An underwater vehicle stands and slides on four shoes under its frame, on decks, concrete and stones, and one design must serve all four corners. Measured from the vehicle's middle toward either end, the frame's feet are 24 mm wide and flat, and offer M4 threads at 16 and 181 mm. The feet support a shoe from 0 to 32 mm and again from 97 mm at the front, but only from 157 mm at the rear; both end at 213 mm. At the front a lamp's M3 screw, with a 5.5 mm head, is driven from below at 197 mm and must stay accessible. One shoe may have to take the whole 130 N of the vehicle on a stone, and there is room for 15 mm below the feet. 160 a year, in fresh and salt water.

A shoe that is dragged over concrete should be tough, slippery and cheap to replace. HDPE is all three and takes up almost no water. Bars are profiled on their side and then drilled from the sole.

The shoe is 24 mm wide like the feet and 13 mm thick. The worst place is the rear gap of 125 mm: 130 N in its middle gives 130 · 125 / 4 = 4.1 N m, and 4063 / (24 · 13² / 6) = 6 MPa.

The outer end rises 6.5 mm over the last 25 mm, so that it rides over edges. The inner end stops 0.4 mm short of the middle, so that two shoes in line do not push on each other.

Screw heads are 4 mm high in 6 mm counterbores, which leaves 2 mm to wear away. A 6.6 mm hole at 197 mm passes the lamp's screw. At the rear it is idle, which is the price of one part for four corners.

The part in build123d (millimetres):

```python
"""Skid."""

from build123d import *

CLEAR = {2: 2.4, 2.5: 2.9, 3: 3.4, 4: 4.5, 6: 6.6, 12: 13.5}  # ISO 273 medium
FRAME_END = 213
FOOT_W = 24
SKID_H, SKID_TOE, SKID_SCREWS, SKID_SEAT = 13, (25, 6.5), (16, 181), 6
LAMP_FACE = -218
LAMP_SCREW_Z = -21
LAMP_SCREW_Y = LAMP_FACE - LAMP_SCREW_Z
Z = Vector(0, 0, 1)
LOW = (Align.CENTER, Align.CENTER, Align.MIN)


def at(origin, z, x=None):
    """A place with its z axis along z."""
    return Plane(origin=origin, x_dir=x, z_dir=z).location


def pin(start, way, d, length, mode=Mode.ADD):
    with Locations(at(start, way)):
        Cylinder(d / 2, length, align=LOW, mode=mode)


def hole(start, way, d, depth):
    pin(start, way, d, depth, Mode.SUBTRACT)


def skid_outline():
    with BuildSketch(Plane.YZ) as outline:
        Polygon((2.5, 0), (FRAME_END - SKID_TOE[0], 0), (FRAME_END, SKID_TOE[1]), (FRAME_END, SKID_H), (0.4, SKID_H), (0.4, 2), align=None)
    return outline.sketch


with BuildPart() as skid:
    extrude(skid_outline(), FOOT_W / 2, both=True)
    for y in SKID_SCREWS:
        hole((0, y, 0), Z, CLEAR[4], SKID_H)
        hole((0, y, 0), Z, 8, SKID_SEAT)
    hole((0, -LAMP_SCREW_Y, 0), Z, CLEAR[6], SKID_H)  # a lamp's screw comes out through here

result = skid.part
```
